An electric push rod slides a robot's charging plug out to its dock, with up to 250 N. The part holds the rod's rear end to a flat aluminium base. Taking the base's top and the rod's rear face as datum, the rod's axis lies 35 mm up, and its case is 34 mm wide with its underside 18 mm up. In the rear face are two M5 threads over each other, 27 and 61 mm up. The base has two M4 threads, 20 mm forward of that face and 24 mm to each side. On assembly the rod must be shifted along its axis by up to 2 mm either way, until the drawn-in plug just presses a switch. Sixty a year, in a damp place behind a flap.

The push acts 35 mm above the base, so the upright is bent by 250 × 35 = 8.75 N m. A 68 mm wide angle of 3 mm steel has 102 mm³ at the bend and sees 86 MPa, which S235 bears well.

I bend it from one laser-cut blank: a 71 mm upright behind the rod and a 34 mm foot that turns forward under it, which adds no length. The width puts the foot's screws outside the rod's case, so they can be reached from above with the rod in place.

Their holes are slots, 4.5 mm wide and 8.5 long, along the rod's axis. They give the 2 mm of shift each way, and two tightened M4 screws hold the push by friction. The upright has plain 5.5 mm holes. It is zinc plated for the damp.

CAD program (CadQuery, mm):

```python
"""Rod mount, in the robot's coordinates: the base's top lies at Z = 183, the rod's rear face at X = -185 and its axis at Y = 119. The rod pushes toward +X."""

import cadquery as cq

SIDES = -1, 1
PLATE, BEND_R, THICK = 3, 3, 4
PLUG_Y = 119
PLUG_Z = 218
DOCK_BASE_Z = 179
ROD_X = (-185, 26)
CLEAR = {2: 2.4, 3: 3.4, 4: 4.5, 5: 5.5, 6: 6.6, 8: 9}

DOCK_TOP = DOCK_BASE_Z + THICK
ROD_FOOT_SCREWS = [(ROD_X[0] + 20, PLUG_Y + s * 24) for s in SIDES]
ROD_SCREWS = [(PLUG_Y, PLUG_Z + z) for z in (-8, 26)]

x = ROD_X[0] - PLATE
mount = (
    cq.Workplane("XZ", origin=(0, PLUG_Y, 0))
    .moveTo(x, PLUG_Z + 36)
    .lineTo(x, DOCK_TOP + PLATE + BEND_R)
    .tangentArcPoint((x + PLATE + BEND_R, DOCK_TOP), relative=False)
    .lineTo(x + 34, DOCK_TOP)
    .lineTo(x + 34, DOCK_TOP + PLATE)
    .lineTo(x + PLATE + BEND_R, DOCK_TOP + PLATE)
    .tangentArcPoint((x + PLATE, DOCK_TOP + PLATE + BEND_R), relative=False)
    .lineTo(x + PLATE, PLUG_Z + 36)
    .close()
    .extrude(34, both=True)
)
rod_holes = (
    cq.Workplane("YZ", origin=(x, 0, 0))
    .pushPoints(ROD_SCREWS)
    .circle(CLEAR[5] / 2)
    .extrude(PLATE)
)
# slots that set the plug on its home switch
foot_slots = (
    cq.Workplane("XY", origin=(0, 0, DOCK_TOP))
    .pushPoints(ROD_FOOT_SCREWS)
    .slot2D(8.5, CLEAR[4])
    .extrude(PLATE)
)

result = mount.cut(rod_holes).cut(foot_slots)
```
